This plate ties a rotary stage's bearing housing, worm carrier and motor bracket to the bench, with all three seated 8 mm above it; 400 a year, indoors. From the table's axis (motor toward +x), the bench has M6 threads on a 100 mm square, and the housing has a ring-shaped spigot 62.96 mm across, 58 mm inside and 2 mm long, M5 threads at radius 44 (-15, 55, 125, 195 degrees) and a 4 mm dowel at radius 44, 90 degrees. The carrier has M4 threads at x = ±8 and ±24, y = -43, and 4 mm pins at x = ±34, y = -32; the bracket has M4 threads at x = 43 and 54, y = -32, hangs past the plate from x = 60 and is dowelled to the carrier, so that the two shift as one. Carrier and bracket must be pushed toward the axis from the front, 0.25 mm either way, then clamped against 300 N; a 15 mm beam path stays open, and nothing may stand below the bench face.

The plate is milled from 6061-T6 on both faces and black anodised. It is 120 mm square, which leaves 6.7 mm of metal outside the M6 holes.

A groove 63 mm across and 2.5 mm deep centres the spigot with 0.04 mm play. The housing's dowel enters a radial slot 4.02 mm wide, so it only stops rotation and does not fight the spigot.

Pins and M4 screws sit in 4.5 mm holes, which give the 0.25 mm either way. Two M3 screws in the front edge, at x = ±34, bear on the pins. Each has a small vertical lock screw behind the edge.

The M4 and M5 screws enter from below. Their counterbores are 5.2 to 5.4 mm deep, so the heads stay 0.4 mm or more inside the bench face, with at least 2.6 mm of plate under them. The bore is 16 mm, clear of the beam.

The part in OpenSCAD (millimetres):

```openscad
// Base plate.

$fn = 96;
eps = 0.01;

CLEAR = [[1.6, 1.8], [2, 2.4], [2.5, 2.9], [3, 3.4], [4, 4.5], [5, 5.5], [6, 6.6]];  // ISO 273, medium
COUNTERBORE = [[3, 6], [4, 8], [5, 10]];
WASHER_T = 0.8;
EDGE = 0.3;  // broken edge
LEAD_IN = 0.5;
PIN_SLIP = 0.02;  // oversize reamer, or across a slot's flanks
SLOT_RUN = 1;  // straight flank of a dowel's radial slot: the pilot centres, the dowel only clocks
MODULE = 0.3;
TEETH = 180;
WORM_PITCH_D = 10;
WHEEL_PITCH_D = MODULE * TEETH;
WORM_Y = -(WHEEL_PITCH_D + WORM_PITCH_D) / 2;
BASE_W = 120;
BASE_T = 8;
BASE_CORNER = 3;
BOLT_SQUARE = 100;  // M6 on a 25 mm breadboard grid
BASE_BORE = 16;
GROOVE_W = 7;  // takes the housing's spigot
GROOVE_DEPTH = 2.5;
ADJUSTER_X = 34;
ADJUSTER_SINK = 4.5;
ADJUSTER_THREAD_Y = -43;  // where the adjuster's thread begins
ADJUSTER_LOCK_Y = -46;  // clear of the carrier's edge, for the key
ADJUSTER_LOCK_D = 2.5;
MESH_PIN_Y = WORM_Y;
OVERSIZE_D = 4.5;  // carrier and motor shift as one in these to set the mesh
OVERSIZE_COUNTERBORE = 9;
UNDER_SINK = 0.4;  // screw heads stay this far inside the bench face
CARRIER_SINK = 4 + WASHER_T + UNDER_SINK;
BRACKET_SINK = 5.4;
TUBE_D = 63;  // across the groove, round the housing's spigot
HOUSING_SCREW_R = 44;
HOUSING_SCREW_ANGLES = [-15, 55, 125, 195];
DOWEL_D = 4;
DOWEL_ANGLE = 90;
CARRIER_SCREW_X = [-24, -8, 8, 24];
CARRIER_SCREW_Y = -43;
FOOT_SCREW_BACK = [6, 17];

function polar(radius, angles) = [for (a = angles) [radius * cos(a), radius * sin(a)]];

// The two centres of a dowel's radial slot.
function slot_ends(radius, angle) =
    concat(polar(radius - SLOT_RUN / 2, [angle]), polar(radius + SLOT_RUN / 2, [angle]));

function square_points(pitch) = [for (p = [[1, 1], [-1, 1], [-1, -1], [1, -1]]) p * pitch / 2];

HOUSING_SCREWS = polar(HOUSING_SCREW_R, HOUSING_SCREW_ANGLES);
BASE_SLOT = slot_ends(HOUSING_SCREW_R, DOWEL_ANGLE);
CARRIER_SCREWS = [for (x = CARRIER_SCREW_X) [x, CARRIER_SCREW_Y]];
MESH_PINS = [for (x = [-ADJUSTER_X, ADJUSTER_X]) [x, MESH_PIN_Y]];
ADJUSTER_LOCKS = [for (x = [-ADJUSTER_X, ADJUSTER_X]) [x, ADJUSTER_LOCK_Y]];
ADJUSTERS = [for (x = [-ADJUSTER_X, ADJUSTER_X]) [x, BASE_T / 2]];
BRACKET_SCREWS = [for (back = FOOT_SCREW_BACK) [BASE_W / 2 - back, WORM_Y]];

module on_top(points) {
    for (p = points) translate([p.x, p.y, BASE_T]) children();
}

module from_below(points) {
    for (p = points) translate([p.x, p.y, 0]) rotate([180, 0, 0]) children();
}

// A flat-bottomed hole down from the origin.
module sink(diameter, depth) {
    translate([0, 0, -depth]) cylinder(d = diameter, h = depth + eps);
}

module through(diameter) {
    sink(diameter, BASE_T + eps);
}

// The chamfer at a hole's mouth.
module mouth(diameter, size = EDGE) {
    translate([0, 0, -size])
        cylinder(r1 = diameter / 2, r2 = diameter / 2 + size + eps, h = size + eps);
}

module counterbored(size, head_depth, depth) {
    sink(lookup(size, CLEAR), depth);
    sink(lookup(size, COUNTERBORE), head_depth);
}

module octagon(width, corner) {
    hull() {
        square([width, width - 2 * corner], center = true);
        square([width - 2 * corner, width], center = true);
    }
}

module plate() {
    hull() {
        linear_extrude(BASE_T - LEAD_IN) octagon(BASE_W, BASE_CORNER);
        linear_extrude(BASE_T) offset(delta = -LEAD_IN) octagon(BASE_W, BASE_CORNER);
    }
}

module groove() {
    outer = TUBE_D / 2;
    inner = outer - GROOVE_W;
    rotate_extrude($fn = 192)
        polygon([
            [inner, BASE_T - GROOVE_DEPTH],
            [outer, BASE_T - GROOVE_DEPTH],
            [outer, BASE_T - LEAD_IN],
            [outer + LEAD_IN + eps, BASE_T + eps],
            [inner, BASE_T + eps]
        ]);
}

module dowel_slot(ends, pin_d) {
    hull() on_top(ends) through(pin_d + PIN_SLIP);
    hull() on_top(ends) mouth(pin_d + PIN_SLIP);
}

difference() {
    plate();
    groove();
    on_top([[0, 0]]) through(BASE_BORE);
    on_top(square_points(BOLT_SQUARE)) {
        through(lookup(6, CLEAR));
        mouth(lookup(6, CLEAR), LEAD_IN);
    }
    dowel_slot(BASE_SLOT, DOWEL_D);
    on_top(concat(MESH_PINS, CARRIER_SCREWS, BRACKET_SCREWS)) through(OVERSIZE_D);
    from_below(CARRIER_SCREWS) sink(OVERSIZE_COUNTERBORE, CARRIER_SINK);
    from_below(HOUSING_SCREWS) counterbored(5, 5 + UNDER_SINK, BASE_T + eps);
    from_below(BRACKET_SCREWS) sink(OVERSIZE_COUNTERBORE, BRACKET_SINK);
    on_top(ADJUSTER_LOCKS) through(ADJUSTER_LOCK_D);
    for (p = ADJUSTERS)
        translate([p[0], -BASE_W / 2, p[1]]) rotate([90, 0, 0]) {
            counterbored(3, ADJUSTER_SINK, BASE_W / 2 + ADJUSTER_THREAD_Y);
            sink(3, BASE_W / 2 + MESH_PIN_Y);
        }
}
```
